Needed: the rear bearing housing for the hand-turned reel of a pipe camera, which also holds the reel's brake. 500 a year, used in wet and dirt.

- Datum: the front face of the frame's 4 mm back plate, on the axle. The plate has a 30 mm hole there and four 4.3 mm holes on a 34 mm square.
- Bearing: 35 mm outside, 14 mm wide, lying against the plate.
- Axle: 22 mm thick in front of the bearing.
- Brake: a bush with an M18 x 1 thread enters from the left, 25.5 mm from the plate and 5 mm below the axle. Its flange seats 22 mm from the axle's middle, and its thread reaches in to 15 mm. A 12.4 mm pad slides through it to the axle. The reaction is 1200 N outward.
- A flat stop plate covers the front face, on the same 34 mm square.
- A frame tube's top lies 32 mm below the axle.

Bearing and brake react on each other, so one solid block holds both. At 500 a year it is milled from 6061-T6 and painted, with the fits masked.

The bearing's seat is open toward the back plate, which shuts the bearing in, so no ring or cover is needed. The seat is 0.02 mm under the bearing's size, for a light press. In front of it a 30 mm relief, 1 mm deep, keeps the block off the seal, and a 24 mm bore clears the axle by 1 mm all round.

The length of 37 mm follows from the brake: 25.5 mm to its axis, 9 mm of thread radius and 2.5 mm of wall. A 12.7 mm bore guides the pad.

Each end face has four M4 threads, 11 mm deep. The front one just below the brake passes its thread with only 1 mm of wall, which is enough for the stop plate's screws. The block reaches 27 mm below the axle and clears the tube by 5 mm.

CAD program (CadQuery, mm):

```python
"""Bearing block."""

import cadquery as cq

TUBE = 22
BAR_Z = 210
AXLE_Z = 253
HUB_BEARING = (15, 35, 14)  # 2202-2RS: they take the degree by which the welded frame is out of line
HUB_PLATE_T = 5
BLOCK_W, BLOCK_L, BLOCK_R, BLOCK_MOUTH, BLOCK_TOP, BLOCK_LOW = 44, 37, 1, 24, 21, AXLE_Z - BAR_Z - TUBE / 2 - HUB_PLATE_T
BLOCK_SCREWS, BLOCK_THREAD, BLOCK_RELIEF = 34, 11, 30
SEAT_PRESS = 0.02
BRAKE_AT, BRAKE_DROP = 25.5, 5  # from the block's back, and below the axle
BUSH_THREAD = (18, 1)
BUSH_AT = 15
BUSH_BORE = 12.7

BUSH_SEAT = BLOCK_W / 2
BUSH_HOLE_DEPTH = BUSH_SEAT - BUSH_AT + 2


def block_outline():
    return (
        cq.Workplane("XY")
        .center(0, (BLOCK_TOP - BLOCK_LOW) / 2)
        .rect(BLOCK_W, BLOCK_LOW + BLOCK_TOP)
    )


def hub_block(length, relief):
    """The block's outline, its bearing seat and relief, and four M4 threads in each end face."""
    seat, width = (HUB_BEARING[1] - SEAT_PRESS) / 2, HUB_BEARING[2]
    bore = (
        cq.Workplane("XZ")
        .polyline([(0, 0), (seat + 0.4, 0), (seat, 0.4), (seat, width), (BLOCK_RELIEF / 2, width), (BLOCK_RELIEF / 2, relief), (0, relief)])
        .close()
        .revolve(360, (0, 0), (0, 1))
    )
    block = block_outline().extrude(length).edges("|Z").fillet(BLOCK_R).cut(bore)
    for face in ("<Z", ">Z"):
        block = (
            block.faces(face)
            .workplane(origin=(0, 0, 0))
            .rarray(BLOCK_SCREWS, BLOCK_SCREWS, 2, 2)
            .hole(4, BLOCK_THREAD)
        )
    return block


block = hub_block(BLOCK_L, HUB_BEARING[2] + 1)
block = block.cut(cq.Workplane("XY").circle(BLOCK_MOUTH / 2).extrude(BLOCK_L))

# the brake bush's thread, and the pad's guide
brake = cq.Workplane("YZ", origin=(-BLOCK_W / 2, -BRAKE_DROP, BRAKE_AT))
for diameter, depth in (
    (BUSH_THREAD[0], BUSH_HOLE_DEPTH - 1.5),
    (BUSH_THREAD[0] - BUSH_THREAD[1], BUSH_HOLE_DEPTH),
    (BUSH_BORE, BLOCK_W / 2),
):
    block = block.cut(brake.circle(diameter / 2).extrude(depth))

result = block
```
